In an over-centre latch, this link pushes a cross nut that is 61 mm from the axis of a cross pin in the lever. The nut is 8 mm across with an M4 thread, and turns in a fork whose slot, 4.4 mm wide, lets the link through; an M3 set screw along the nut locks the link as set. On the pin's near side, a flat 2.8 mm from its axis carries disc springs of 3.2 mm bore, 4.8 mm long when free and 4.3 mm when pressed to 600 N. The link must slide through the pin's 3.1 mm hole and take an M3 lock nut, 4 mm high, beyond its 3.5 mm radius, for pulling back. Preload must be adjustable with a key from the nut's end; the latch works outdoors, and 600 are built a year.

Adjustment decides the form: one end screws through the cross nut, and turning the link changes its working length by 0.7 mm a turn. That end is M4 over 12 mm, which leaves spare thread beyond the 8 mm nut. A 2 mm hexagon socket in its face takes the key.

The other end steps down to a 3 mm tail, 15.6 mm long. The step presses on the springs, while the tail slides through them and the pin. Its last 6 mm are threaded M3 for the lock nut.

Overall length is about 73 mm, of which 3.5 mm lies past the nut's axis. A 4 mm shank clears the 4.4 mm slot. Euler's buckling load over 61 mm, 6.4 kN, would put about 510 MPa on it, so it yields first: annealed 303, at about 240 MPa, gives way in the M4 thread's 8.78 mm² at 2.1 kN, 3.5 times the 600 N. Bright 303 stainless bar turns and threads easily and needs only passivating.

The model, in OpenSCAD:

```openscad
// Rod. Along z from its tail, which carries the springs, slides in the seat and ends in M3; the other end is threaded M4 and sets the latch's preload.

$fn = 96;

M3 = 3;
LEAD_IN = 0.4;
RUNNING = 0.04; // added across the socket's flats, so that the key enters
SLEEVE_R = 22.5;
LEVER_AT = [-10, 35];
NUT_AT = [7, 35];
LEVER_REACH = 78;
LOBE_R = 6;
ROD_SLOT_W = 10.5; // lets a 5.5 mm socket onto the rod's nut
ROD_D = 4;
ROD_PAST_NUT = 3.5;
// a hexagon socket in the threaded end
ROD_KEY = 2;
ROD_KEY_DEPTH = 2.5;
ROD_DRILL_DEPTH = 3.5;
SEAT_D = 7;
SEAT_FLAT = 2.8;
STACK_FREE = 4.8;
STACK_L = 4.3;
TAIL_D = M3;
TAIL_NUT_AT = 4.5; // the lock nut by which the lever pulls the rod; it touches the seat when the springs are free
TAIL_L = TAIL_NUT_AT + SEAT_D / 2 + SEAT_FLAT + STACK_FREE;
LEVER_SHUT = asin((sqrt(pow(SLEEVE_R, 2) - pow(ROD_SLOT_W, 2) / 4) + LOBE_R - LEVER_AT[1]) / LEVER_REACH);
SHUT_SPAN = norm(LEVER_AT + LEVER_REACH * [cos(LEVER_SHUT), sin(LEVER_SHUT)] - NUT_AT);
DEAD_SPAN = LEVER_REACH - norm(NUT_AT - LEVER_AT);
ROD_SPAN = (SHUT_SPAN + DEAD_SPAN) / 2;
TAIL_END = SEAT_FLAT + STACK_L - TAIL_L; // along the rod, from the seat's axis
ROD_L = ROD_SPAN + ROD_PAST_NUT - TAIL_END;
eps = 0.01;

module shank() {
    rotate_extrude()
        polygon([
            [0, 0],
            [TAIL_D / 2 - LEAD_IN, 0],
            [TAIL_D / 2, LEAD_IN],
            [TAIL_D / 2, TAIL_L],
            [ROD_D / 2, TAIL_L],
            [ROD_D / 2, ROD_L - LEAD_IN],
            [ROD_D / 2 - LEAD_IN, ROD_L],
            [0, ROD_L]
        ]);
}

module socket() {
    translate([0, 0, ROD_L - ROD_DRILL_DEPTH])
        cylinder(d = ROD_KEY, h = ROD_DRILL_DEPTH + eps);
    translate([0, 0, ROD_L - ROD_KEY_DEPTH])
        cylinder(r = (ROD_KEY + RUNNING) / 2 / cos(30), h = ROD_KEY_DEPTH + eps, $fn = 6);
}

difference() {
    shank();
    socket();
}
```
